Design the link between the shoulder and elbow of a 50 kg robot arm. Take the shoulder axis as y, the arm's length as z, and the robot's middle plane as y = 0; millimetres.

- Shoulder drive: 244 spigot, face at y = 88, nine M16 on a 200 circle.
- Elbow drive at z = 870: 160 spigot, face at y = 138, nine M12 on a 136 circle.
- Both sets of screws enter from the +y side. The drives' cases, up to 326 and 222 across, turn against this link and reach y = 78 and y = 128.
- On each drive's axis a screw head stands proud of the face: 13 across and 6 high at the shoulder, 10 across and 4 high at the elbow.
- Old grease leaves each drive along its axis toward +y, through a port with an M10 × 1 plug.
- Peak torque 7,800 N m at the shoulder and 3,000 N m at the elbow; the payload hangs in the plane y = 0.
- Two shoulder buffers, 80 × 42, sit back to back at x = −72 and −12, y = 58, z = 232, each on two M8 40 apart; 34 kN.
- The elbow's stop pin strikes either flank 232 from the elbow axis with 13 kN.
- A 20 mm cable bundle is clipped to the +y side.
- At the zero of each axis a 6 mm gauge pin enters from the −y side: at x = −47, z = 198 from the shoulder's link, and at x = 0, z = 728 from the elbow's.
- Yearly need: 1,000.

The payload hangs beside this link, so it is twisted as well as bent. A closed box suits that, and a cored sand casting in ductile iron gives it in one piece with both hubs and the buffer lug. The iron also tolerates blows at the stops.

The walls are 14 mm. The hubs are 312 and 240 mm across, with a 174 mm waist between. If the whole 7,800 N m acted at the waist, the stress would be little over 30 MPa. The body swings outward from y = 82–190 at the shoulder to y = 132–218 at the elbow, which clears both drive cases by 4 mm.

Mouths of 232 and 162 mm on the +y side let the drive screws in and support the core. Two more core holes, about 76 mm across, open on the inner face near the neutral axis, where they weaken the arm little. Raised pads on hubs, lug and clip bosses keep the milling to small areas.

The model, in FreeCAD:

```python
"""Lower arm."""

import math
import FreeCAD as App
import Part
from FreeCAD import Vector

XP = Vector(1, 0, 0)
YP = Vector(0, 1, 0)
YM = Vector(0, -1, 0)
ZP = Vector(0, 0, 1)
LOWER_ARM = 870
DRAFT = 2
STOCK = 3
LEAD_IN = 0.5
HOME_D = 6  # at the zero of each axis, a gauge pin passes through a reamed hole in each of its two links
PITCH = {3: 0.5, 4: 0.7, 5: 0.8, 6: 1, 8: 1.25, 10: 1.5, 12: 1.75, 16: 2}
CLEAR = {3: 3.4, 4: 4.5, 5: 5.5, 6: 6.6, 8: 9, 10: 11, 12: 13.5, 16: 17.5}
CAP_HEAD = {3: (5.5, 2.5), 4: (7, 3), 5: (8.5, 4), 6: (10, 5), 8: (13, 6), 10: (16, 8), 12: (18, 10), 16: (24, 14)}  # ISO 4762 head and socket


def evenly(count, start=0):
    return tuple(start + k * 360 / count for k in range(count))


BETWEEN_CRANKS = tuple(a + b for a in evenly(3) for b in (40, 60, 80))
RED_L = (244, 66, 16, 200)  # carrier, face, and the size and circle of the carrier bolts
RED_U = (160, 50, 12, 136)
L_SEAT_Y = 22
HUB_R, TOP_R, FLANK_R = 156, 120, 1800
ARM_IN, ARM_OUT = (82, 132), (190, 218)  # y of its side faces at the shoulder and at the elbow
ARM_SWEEP = (170, 520)  # between these heights the side faces swing outward
ARM_WALL, ARM_EDGE = 14, 18
CORE_HOLE, CORE_HOLES = 76, (305, 605)
HUB_FLOOR, HUB_MOUTH = (112, 158), (232, 162)
ARM_CLIP_Y = ARM_OUT[1] + 2  # level with the elbow cover's face: the arm is machined lying on all three
LUG_X, LUG_Z, LUG_W, LUG_Y = -42, 232, 60, 34
BUFFER = (80, 42)
BUFFER_PITCH = 40
BUFFER_Y = 58
BACK_PADS = (106, 268, 26, 20), (98, 695, 16, 42)  # x, z, and their widths each side of the parting; the elbow's buffer meets the upper one
L_HOME, U_HOME = (-47, 198), 142  # from the axes
BACK_PAD_W, RATING_PAD, MARK_PAD = 26, (-4, 121, 458), (0, 127, LOWER_ARM - U_HOME)
COVER_RIM = 19
U_SEAT_Y = 88
BUNDLE_D = 20
ARM_PARTING = 160
HUBS = (0, LOWER_ARM)
CARRIER_Y = (L_SEAT_Y + RED_L[1], U_SEAT_Y + RED_U[1])


def circle_of(circle, angles, y, z):
    """Points on a circle about an axis along y."""
    return [Vector(circle / 2 * math.cos(math.radians(a)), y, z + circle / 2 * math.sin(math.radians(a))) for a in angles]


def outline(corners):
    """A closed wire through corners (point, radius), sharp where the radius is 0."""
    runs = []
    for k, (here, radius) in enumerate(corners):
        if not radius:
            runs.append([here])
            continue
        a, b = [(corners[j % len(corners)][0] - here).normalize() for j in (k - 1, k + 1)]
        half = a.getAngle(b) / 2
        leg = radius / math.tan(half)
        crown = here + (a + b).normalize() * (radius / math.sin(half) - radius)
        runs.append([here + a * leg, crown, here + b * leg])
    edges = []
    for points, following in zip(runs, runs[1:] + runs[:1]):
        if len(points) == 3:
            edges.append(Part.Arc(*points).toShape())
        edges.append(Part.LineSegment(points[-1], following[0]).toShape())
    return Part.Wire(edges)


def oblong(width, height, radius, x, y, z):
    """A rounded rectangle that faces along y."""
    u, v = width / 2, height / 2
    return outline([(Vector(x + i * u, y, z + j * v), radius) for i, j in ((-1, -1), (1, -1), (1, 1), (-1, 1))])


def inset(y0, y1):
    return abs(y1 - y0) * math.tan(math.radians(DRAFT))


def round_rim(boss, y, edge):
    if not edge:
        return boss
    return boss.makeFillet(edge, [e for e in boss.Edges if abs(e.CenterOfMass.y - y) < 1e-3])


def pad(width, height, radius, x, z, y0, y1, edge=0):
    """A drafted boss from y0 to y1 with a rounded rim."""
    d = inset(y0, y1)
    boss = Part.makeLoft([oblong(width, height, radius, x, y0, z),
                          oblong(width - 2 * d, height - 2 * d, radius - d, x, y1, z)], True, True)
    return round_rim(boss, y1, edge)


def round_pad(diameter, z, y0, y1, edge=0):
    """A drafted round boss from y0 to y1 with a rounded rim."""
    boss = Part.makeCone(diameter / 2, diameter / 2 - inset(y0, y1), abs(y1 - y0), Vector(0, y0, z), YP if y1 > y0 else YM)
    return round_rim(boss, y1, edge)


def join(body, boss):
    return body.fuse(boss).removeSplitter()


def blend(body, boss, radius):
    """Adds a boss and rounds the seam between it and what it stands on."""
    joined = join(body, boss)
    seam = []
    for e in joined.Edges:
        middle = Part.Vertex(e.valueAt((e.FirstParameter + e.LastParameter) / 2))
        if all(s.Shells[0].distToShape(middle)[0] < 0.01 for s in (boss, body)):
            seam.append(e)
    return joined.makeFillet(radius, seam)


def turned(profile, at, out):
    """Revolves corners (radius, z) and stands them at a point, with z along out."""
    points = [Vector(r, 0, z) for r, z in profile]
    tool = Part.Face(Part.makePolygon(points + points[:1])).revolve(Vector(0, 0, 0), ZP, 360)
    tool.Placement = App.Placement(at, App.Rotation(ZP, out))
    return tool


def fit(out, at, d, depth):
    return turned([(0, -depth), (d / 2, -depth), (d / 2, -LEAD_IN), (d / 2 + LEAD_IN, 0), (0, 0)], at, out)


def bored(out, at, steps):
    """Holes of steps (diameter, from, to), one at each point."""
    profile = [(0, steps[0][1])] + [(d / 2, z) for d, *span in steps for z in span] + [(0, steps[-1][2])]
    return [turned(profile, point, out) for point in at]


def tapped(out, at, m, thread, depth=0, spot=0, over=0, pitch=0):
    pitch = pitch or PITCH[m]
    depth = depth or thread + 2 * pitch
    tap_drill = round(m - pitch + 0.01, 1)
    return bored(out, at, [(tap_drill, -depth, -thread), (m, -thread, 0)] + ([(spot, 0, over)] if spot else []))


def drilled(out, at, d, depth, spot, over):
    return bored(out, at, [(d, -depth, 0), (spot, 0, over)])


def home_hole(out, at, depth, spot):
    return drilled(out, [at], HOME_D, depth, spot, 4)


def grease_ports(out, at, depth, over):
    return tapped(out, at, 10, 11, depth, 18, over, 1)


def clip_reach(d):
    """From a loop clamp's bundle to its screw."""
    return d / 2 + 9


def arm_plan(y, wall):
    """The waisted outline at y, drawn in by wall."""
    low, high = FLANK_R + HUB_R, FLANK_R + TOP_R
    waist = (low ** 2 - high ** 2 + LOWER_ARM ** 2) / (2 * LOWER_ARM)
    aside = math.sqrt(low ** 2 - waist ** 2)
    hub, top, flank = HUB_R - wall, TOP_R - wall, aside - FLANK_R - wall
    x0, z0 = aside * hub / low, waist * hub / low
    x1, z1 = aside * top / high, LOWER_ARM + (waist - LOWER_ARM) * top / high
    a, b, c, d = Vector(x0, y, z0), Vector(x1, y, z1), Vector(-x1, y, z1), Vector(-x0, y, z0)
    return Part.Wire([
        Part.Arc(d, Vector(0, y, -hub), a).toShape(),
        Part.Arc(a, Vector(flank, y, waist), b).toShape(),
        Part.Arc(b, Vector(0, y, LOWER_ARM + top), c).toShape(),
        Part.Arc(c, Vector(-flank, y, waist), d).toShape(),
    ])


def arm_body(wall):
    """The waisted, cranked beam, or with a wall the room in it."""
    halves = [Part.makeLoft([arm_plan(ARM_PARTING, wall), arm_plan(y, wall + inset(ARM_PARTING, y))], True, True)
              for y in (ARM_PARTING - 90, ARM_PARTING + 90)]
    (in0, in1), (out0, out1), (z0, z1) = [y + wall for y in ARM_IN], [y - wall for y in ARM_OUT], ARM_SWEEP
    corners = [(in0, -200, 0), (out0, -200, 0), (out0, z0 + 30, 900), (out1, z1, 900),
               (out1, 1050, 0), (in1, 1050, 0), (in1, z1 - 50, 500), (in0, z0 + 30, 500)]
    crank = Part.Face(outline([(Vector(-200, y, z), r) for y, z, r in corners])).extrude(Vector(400, 0, 0))
    beam = join(*halves).common(crank).removeSplitter()
    cheeks = []
    for f in beam.Faces:
        u0, u1, v0, v1 = f.ParameterRange
        if abs(f.normalAt((u0 + u1) / 2, (v0 + v1) / 2).y) > 0.9:
            cheeks.append(f)
    rims = [e for e in beam.Edges if sum(any(e.isSame(g) for g in f.Edges) for f in cheeks) == 1]
    return beam.makeFillet(ARM_EDGE - wall, rims)


def arm_skin():
    arm = arm_body(0)
    for z, y, mouth in zip(HUBS, ARM_OUT, HUB_MOUTH):  # cover seats
        arm = join(arm, round_pad(mouth + 2 * COVER_RIM, z, y - 4, y + 2 + STOCK))
    arm = blend(arm, pad(LUG_W + 8, BUFFER[0] + 10, 12, LUG_X, LUG_Z, 100, LUG_Y, 5), 3.5)  # stop lug
    arm = blend(arm, pad(44, 44, 10, MARK_PAD[0], MARK_PAD[2], ARM_IN[1] + 4, MARK_PAD[1], 3), 2)  # zero-mark pad
    arm = blend(arm, pad(66, 72, 6, RATING_PAD[0], RATING_PAD[2], ARM_IN[1] + 6, RATING_PAD[1]), 2)  # rating-plate pad
    for x, z, inward, outward in BACK_PADS:
        for height in (inward, -outward):
            arm = join(arm, pad(BACK_PAD_W, 44, 6, x, z, ARM_PARTING, ARM_PARTING - height, 4))
    for z in CORE_HOLES:  # clip bosses
        arm = blend(arm, pad(60, 26, 10, 0, z, ARM_OUT[0], ARM_CLIP_Y + STOCK), 3)
    return arm


def arm_core():
    core = arm_body(ARM_WALL)
    for z, inner, floor, y, mouth in zip(HUBS, ARM_IN, HUB_FLOOR, ARM_OUT, HUB_MOUTH):
        core = core.cut(round_pad(mouth + 22, z, inner + 4, floor + STOCK, 4)).removeSplitter()
        core = core.cut(round_pad(mouth + 2 * COVER_RIM, z, y - 4, y - 18, 3)).removeSplitter()
        core = join(core, turned([(0, y - 24), (mouth / 2, y - 24), (mouth / 2, y + 2 + STOCK), (mouth / 2 - 2, y + 45), (0, y + 45)],
                                 Vector(0, 0, z), YP))
    for z, y in zip(CORE_HOLES, (134, 154)):
        core = join(core, round_pad(CORE_HOLE + 2, z, y, y - 80))
    return core


cuts, holes = [], []
for z, red, inner, face, floor, y, mouth in zip(HUBS, (RED_L, RED_U), ARM_IN, CARRIER_Y, HUB_FLOOR, ARM_OUT, HUB_MOUTH):
    carrier, _, m, circle = red
    # cover face
    cuts.append(Part.makeCylinder((mouth + 2 * COVER_RIM + 4) / 2, STOCK + 1, Vector(0, y + 2, z), YP))
    # carrier bolts
    holes += drilled(YP, circle_of(circle, BETWEEN_CRANKS, floor, z), CLEAR[m], floor - inner + 1, CAP_HEAD[m][0] + 4, STOCK + 1)
    # cover screws
    holes += tapped(YP, circle_of(mouth + COVER_RIM + 3, evenly(6), y + 2, z), 6, 12)
    # carrier register
    cuts.append(fit(YM, Vector(0, inner, z), carrier, face - inner))
    # room for the pinion's screw
    cuts.append(Part.makeCylinder(10, 8, Vector(0, face, z), YP))
    # the grease of the shoulder and elbow drives passes their first gear stage and leaves under the hub covers
    holes += grease_ports(YP, [Vector(0, floor, z)], 18, STOCK + 1)

for z in CORE_HOLES:
    # clip boss and clip screws
    cuts.append(Part.makeBox(66, STOCK + 1, 30, Vector(-33, ARM_CLIP_Y, z - 15)))
    holes += tapped(YP, [Vector(hand * clip_reach(BUNDLE_D), ARM_CLIP_Y, z) for hand in (-1, 1)], 6, 12, 44)

for hand in (-1, 1):
    # buffer pad and buffer screws
    x = LUG_X + hand * LUG_W / 2
    width, height = BUFFER[1] + 8, BUFFER[0] + 14
    cuts.append(Part.makeBox(6, width, height, Vector(min(x, x + hand * 6), BUFFER_Y - 3 - width / 2, LUG_Z - height / 2)))
    holes += tapped(Vector(hand, 0, 0), [Vector(x, BUFFER_Y, LUG_Z + k * BUFFER_PITCH / 2) for k in (-1, 1)], 8, 17)

# gate
cuts.append(Part.makeBox(10, 70, 70, Vector(HUB_R - 1.5, ARM_PARTING + 10 - 35, -35)))
holes += home_hole(YM, Vector(L_HOME[0], LUG_Y + 1, L_HOME[1]), 12, 10)
holes += home_hole(YM, Vector(0, ARM_IN[1] - 4, LOWER_ARM - U_HOME), 12, 10)

part = arm_skin().cut(arm_core())
for tool in cuts:
    part = part.cut(tool)
result = part.cut(holes)
Part.show(result)
```
